Splashes must stay out of an electronics box worn on the back, and this seal closes the joint between box and cover. Taking the centre of the joint as datum, the box's rim is a rounded rectangle, 123.4 x 85.4 mm outside with 11.7 mm corners, and 2 mm wide. The cover is flat, 125 x 87 mm, with a raised lip of 119.1 x 81.1 mm that enters the box. Four screws pull the two together until stops leave a gap of 1 mm. The cover is plastic and should not be bowed by the seal. It is opened only for repair, between -20 and 60 °C. Quantity: 30,000 a year.

A 1 mm gap between plastic parts, held by only four screws, wants a soft seal, so I take closed-cell EPDM foam. At 1.5 mm free thickness it is squeezed by a third, which follows small errors in the rim without bowing the cover.

It is die-cut as one closed ring, since a strip would leave a joint that could leak. The opening is 119.2 x 81.2 mm and just passes over the cover's lip, which places the ring while it is stuck down.

The ring is 2.8 mm wide. That covers the whole 2 mm rim and overlaps it by 0.7 mm outside, so the rim still lands on foam if the cover sits slightly off. The outer edge stays 0.1 mm inside the cover's.

The model, in build123d:

```python
"""Dock gasket. The centre of the joint lies at x = 0, y = 12; the face at z = 0 is stuck to the cover."""

from math import acos, sin, tan
from build123d import *

DOCK_WALL = 2
DOCK_W = 124
DOCK_BOTTOM = -31
DOCK_TOP = 55
DOCK_GASKET = (2.8, 1.5, 1)


def corner_arcs(corners, closed=True):
    """For each corner (x, y, radius) of a polygon: where its arc starts, its middle and where it ends."""
    spots, arcs = [Vector(*c[:2]) for c in corners], []
    for k, (c, p) in enumerate(zip(corners, spots)):
        if len(c) < 3 or not c[2] or not closed and k in (0, len(corners) - 1):
            arcs.append((p, p, p))
            continue
        back, on = (spots[k - 1] - p).normalized(), (spots[(k + 1) % len(spots)] - p).normalized()
        half = acos(back.dot(on)) / 2
        arcs.append((p + back * (c[2] / tan(half)), p + (back + on).normalized() * (c[2] / sin(half) - c[2]), p + on * (c[2] / tan(half))))
    return arcs


def outline_edges(corners, closed=True):
    arcs, edges = corner_arcs(corners, closed), []
    for k, (start, middle, end) in enumerate(arcs):
        if (end - start).length > 1e-6:
            edges.append(Edge.make_three_point_arc(start, middle, end))
        if (closed or k < len(arcs) - 1) and (arcs[(k + 1) % len(arcs)][0] - end).length > 1e-6:
            edges.append(Edge.make_line(end, arcs[(k + 1) % len(arcs)][0]))
    return edges


def outline(corners, plane=Plane.XY):
    """A polygon with rounded corners, facing the way its plane faces."""
    face = Face(Wire(outline_edges(corners)))
    return plane * (face if face.normal_at().Z > 0 else -face)


def dock_corners(inset=0):
    half = DOCK_W / 2 - inset
    return [(y, z, 12 - inset) for y, z in ((-half, DOCK_BOTTOM + inset), (half, DOCK_BOTTOM + inset), (half, DOCK_TOP - inset), (-half, DOCK_TOP - inset))]


RIM_INSET = 0.3

width, t, _ = DOCK_GASKET
with BuildPart() as gasket:
    extrude(outline(dock_corners(RIM_INSET + DOCK_WALL + 0.1 - width)) - outline(dock_corners(RIM_INSET + DOCK_WALL + 0.1)), amount=t)

result = gasket.part
```
